This part holds the fixed bearings of a ball screw at the end of a linear axis's base, and carries the motor housing. Datum: the screw's axis and the base's end face.

- Base: 4 mm pins at ±32.5, 16.5 below the axis, standing out 4 mm; M3 threads at ±39, 7 and 26 below.
- Bearing pair: 26 mm outside, 16 wide, from 2 to 18 mm behind the end face. A turning collar of 14.5 mm follows, up to 21.5 mm.
- Bearing retainer, on the base side: four M3 on a 26 mm square.
- Motor housing: seats 12 mm behind the end face, centred by a 34 mm bore 9 deep. M4 screws at ±29.5, 23 above, driven from the base side, and at ±10, 18.5 below, driven from the motor side; a 4 mm pin 23 above.
- Optional cover: two M4, 74 apart, 29 above.
- Thrust 1,080 N either way.
- The bed lies 30.5 below and must not be touched.
- 500 a year, indoors.

The bearings reach 18 mm back, but the motor housing seats at 12. A round boss, 9 mm long, settles both: it holds the rear of the bearing seat and centres the housing. At 33.96 mm it slips into the 34 mm bore and leaves 4 mm of wall round the bearings.

The seat is 18 mm deep and ends in a 3 mm shoulder with a 17 mm hole, which backs the outer ring and clears the collar. Thrust one way goes into this shoulder, the other way into the retainer's screws.

It is milled from 6061-T6 plate and anodised, since 500 a year do not earn a mould. Bearing seat, pin seats and base face are cut in one set-up, so the screw's place depends on one clamping. One pin enters a round hole, the other a 5 mm slot, so pin spacing cannot jam the wall. Both are 4.3 mm deep, so the wall seats on the base and never on a pin. Its foot stays 1.5 mm off the bed.

The part in CadQuery (millimetres):

```python
"""Bearing wall. x = 0 is the base's end face, with the motor toward -x; z = 0 is the bed, so the screw's axis lies at z = 30.5."""

import cadquery as cq


def both_sides(across, high):
    return [(-across / 2, high), (across / 2, high)]


def four_holes(first, second, centre=(0, 0)):
    return [(centre[0] + a * first / 2, centre[1] + b * second / 2) for a, b in ((-1, -1), (1, -1), (1, 1), (-1, 1))]


PITCH = {1.4: 0.3, 3: 0.5, 4: 0.7, 5: 0.8, 6: 1, 10: 1}
CLEARANCE = {3: 3.4, 4: 4.5}
COUNTERBORE = {3: 6, 4: 7.5}
RUN_OUT = 3  # pitches drilled beyond a blind thread
LEAD_IN = 0.5  # chamfer on seats and spigots
DOWEL_D = 4
DOWEL_L = 10
DOWEL_OUT = 4
DOWEL_FIT, DOWEL_SLOT_L = 4.02, 5  # a hole for the base's dowel at y = -32.5 and a slot for the one at y = 32.5
DOWEL_TIGHT_DEEP, DOWEL_SLIP_DEEP = DOWEL_L - DOWEL_OUT, DOWEL_OUT + 0.3  # pressed home, and shut in by the other piece
DOWEL_DRILL, DOWEL_RUN_OUT = 3.8, 1
WIDTH = 85
MOTOR_FLANGE, MOTOR_GAP = 60, 0.5  # the servo clears a flat bed under the base
AXIS_Z = MOTOR_FLANGE / 2 + MOTOR_GAP
RAIL_SPAN = 65
SIDE_SLOT_Z = 14
CORNER_HOLES = four_holes(78, 19, (0, SIDE_SLOT_Z))
BASE_DOWELS = both_sides(RAIL_SPAN, SIDE_SLOT_Z)  # in both ends; they keep the bearings in line with the rails
BEARING_D = 26
FOOT_RELIEF = 1.5  # plates and motor box stay off the mounting face
PLATE_T, PLATE_H = 12, FOOT_RELIEF + 58
COVER_HOLE_SPAN = 74
COVER_THREAD = 8
BOSS_D, BOSS_PLAY = 34, 0.04  # pilot for the motor box
SHOULDER_BORE, SHOULDER_T = 17, 3
BOX_BACK_T = 9
BOX_SCREW_Z = AXIS_Z + 23
BOX_SCREWS = both_sides(59, BOX_SCREW_Z)  # from the wall into the box, reached over the carriage
TROUGH_SCREWS = both_sides(20, AXIS_Z - 18.5)  # from the box into the wall, reached through the motor pilot
BOX_DOWEL = (0, BOX_SCREW_Z)
TROUGH_THREAD = 8.5
M4_SINK = 4.4
BOX_RUN_OUT = 2  # pitches
SEAT_DEEP = PLATE_T + BOX_BACK_T - SHOULDER_T
RETAINER_PATTERN, RETAINER_THREAD = (26, 26), 7.5


def far_face(x):
    """The plane across the axis that looks away from the motor."""
    return cq.Workplane("YZ", origin=(x, 0, 0))


def motor_face(x):
    """The plane across the axis that looks toward the motor."""
    return cq.Workplane(cq.Plane(origin=(x, 0, 0), xDir=(0, -1, 0), normal=(-1, 0, 0)))


def tapped(body, face, points, size, deep, run_out=RUN_OUT):
    pitch = PITCH[size]
    return body.copyWorkplane(face).pushPoints(points).cboreHole(size - pitch, size, deep, deep + run_out * pitch)


def reamed(body, face, point, d, deep):
    return body.copyWorkplane(face).pushPoints([point]).cboreHole(DOWEL_DRILL, d, deep, deep + DOWEL_RUN_OUT)


def end_blank(x):
    """The plate before boss and bearing seat, with its middle at x and the face that meets the base at 0."""
    hole, slot = BASE_DOWELS
    base_face = far_face(x + PLATE_T / 2)
    top = cq.Workplane("XY", origin=(x, 0, PLATE_H))
    plate = (
        cq.Workplane("XY", origin=(x, 0, FOOT_RELIEF))
        .box(PLATE_T, WIDTH, PLATE_H - FOOT_RELIEF, centered=(True, True, False))
        .copyWorkplane(base_face)
        .pushPoints(CORNER_HOLES)
        .hole(CLEARANCE[3], PLATE_T)
    )
    plate = reamed(plate, base_face, hole, DOWEL_FIT, DOWEL_SLIP_DEEP)
    plate = (
        plate.copyWorkplane(base_face)
        .pushPoints([slot])
        .slot2D(DOWEL_SLOT_L, DOWEL_FIT)
        .cutBlind(-DOWEL_SLIP_DEEP)
    )
    return tapped(plate, top, both_sides(COVER_HOLE_SPAN, 0)and [(0, y) for y, _ in both_sides(COVER_HOLE_SPAN, 0)], 4, COVER_THREAD)


wall = (
    end_blank(-PLATE_T / 2)
    .copyWorkplane(motor_face(-PLATE_T))
    .pushPoints([(0, AXIS_Z)])
    .circle((BOSS_D - BOSS_PLAY) / 2)
    .extrude(BOX_BACK_T)
    .faces("<X")
    .edges()
    .chamfer(LEAD_IN)
)
wall = reamed(wall, motor_face(-PLATE_T), BOX_DOWEL, DOWEL_D, DOWEL_TIGHT_DEEP)
wall = tapped(wall, motor_face(-PLATE_T), TROUGH_SCREWS, 4, TROUGH_THREAD, BOX_RUN_OUT)

wall = (
    wall.copyWorkplane(far_face(0))
    .pushPoints([(0, AXIS_Z)])
    .cboreHole(SHOULDER_BORE, BEARING_D, SEAT_DEEP, PLATE_T + BOX_BACK_T)
    .edges(cq.selectors.NearestToPointSelector((0, 0, AXIS_Z)))
    .chamfer(LEAD_IN)
)
wall = tapped(wall, far_face(0), four_holes(*RETAINER_PATTERN, (0, AXIS_Z)), 3, RETAINER_THREAD)
wall = (
    wall.copyWorkplane(far_face(0))
    .pushPoints(BOX_SCREWS)
    .cboreHole(CLEARANCE[4], COUNTERBORE[4], M4_SINK, PLATE_T)
)

result = wall
```
